Hospital robot, air cleaning unit: this door closes the opening through which fitters change the filters, and lets the room air in.

- The body is a cylinder of 400 mm outside diameter. The opening is 108 mm wide, measured straight across, and 540 mm high. The door lies flush in it.
- Heights count from the opening's foot, on its centre line. Two studs with M4 threads stand at 11 and 501 mm, their faces 198 mm from the body's axis.
- A foam collar with an opening 80 wide and 46 high, centred at 51 mm, leads to the filter. All air must enter inside it.
- Flow 50 m³/h, for a loss under 60 Pa.
- Wiped daily with disinfectant, knocked by trolleys, handled at each filter change.
- White; 300 a year.

Studs at 198 mm and a flush face at 200 mm fix the sheet at 2 mm. Aluminium 5052 rolls well and doesn't rust where paint gets chipped. The blank is laser cut flat with all its openings, then rolled, and its edges are broken before powder coating.

The door spans 30 degrees, 103.5 mm straight across, and is 534 mm high. That leaves 2.2 mm at the sides and 3 at the ends for paint and for a body that isn't quite round. The curve rises 6.8 mm over the width, which stiffens the 490 mm between the two screws without any ribs.

Nine upright slots of 46 x 6 mm stay inside the collar. Together they open 2,414 mm², so 50 m³/h passes at 5.8 m/s. With a loss factor of two that costs about 40 Pa. Bars of 3 mm remain between the slots.

CAD program (FreeCAD, mm):

```python
"""Filter door. Flush in the body; two screws open it for a change of the filters.

The origin lies on the body's axis, 325 mm below the opening's foot; the door faces -y."""

import FreeCAD as App
import Part
from FreeCAD import Vector

BASE_R = 250
BODY_R = 200
FILTER_DOOR_ARC = 30
INLET_SLOTS = 9
INLET_SLOT_W = 6
INLET_PITCH = 2.6
DRUM_Z = 328
DRUM_H = 534
DOOR_T = 2
DUCT_FRONT = 184
DUCT_T = 1.5
LID_FRONT = DUCT_FRONT + 0.5 + DUCT_T
INLET = (80, 46)
INLET_Z = 376
DUCT_FLOOR_Z = 346
FAN_Z = 836
SHELF_HOLE_Z = -10
DOOR_SCREWS = [(0, z + SHELF_HOLE_Z) for z in (DUCT_FLOOR_Z, FAN_Z)]


def slot(length, width, z, y0, y1):
    """An upright slot about x = 0, z, from y0 to y1."""
    r = width / 2
    h = length / 2 - r
    a, b = Vector(r, y0, z - h), Vector(r, y0, z + h)
    c, d = Vector(-r, y0, z + h), Vector(-r, y0, z - h)
    wire = Part.Wire([
        Part.LineSegment(a, b).toShape(),
        Part.Arc(b, Vector(0, y0, z + h + r), c).toShape(),
        Part.LineSegment(c, d).toShape(),
        Part.Arc(d, Vector(0, y0, z - h - r), a).toShape(),
    ])
    return Part.Face(wire).extrude(Vector(0, y1 - y0, 0))


axis = Vector(0, 0, 1)
profile = Part.Face(Part.makePolygon([
    Vector(BODY_R - DOOR_T, 0, DRUM_Z),
    Vector(BODY_R, 0, DRUM_Z),
    Vector(BODY_R, 0, DRUM_Z + DRUM_H),
    Vector(BODY_R - DOOR_T, 0, DRUM_Z + DRUM_H),
    Vector(BODY_R - DOOR_T, 0, DRUM_Z),
]))
profile.rotate(Vector(0, 0, 0), axis, -90 - FILTER_DOOR_ARC / 2)
door = profile.revolve(Vector(0, 0, 0), axis, FILTER_DOOR_ARC)

inlet_slot = slot(INLET[1], INLET_SLOT_W, INLET_Z, -LID_FRONT, -BASE_R)
for k in range(INLET_SLOTS):
    angle = INLET_PITCH * (k - INLET_SLOTS // 2)
    door = door.cut(inlet_slot.rotated(Vector(0, 0, 0), axis, angle))
for x, z in DOOR_SCREWS:
    door = door.cut(Part.makeCylinder(4.5 / 2, BASE_R - LID_FRONT, Vector(x, -LID_FRONT, z), Vector(0, -1, 0)))

result = door
Part.show(result)
```
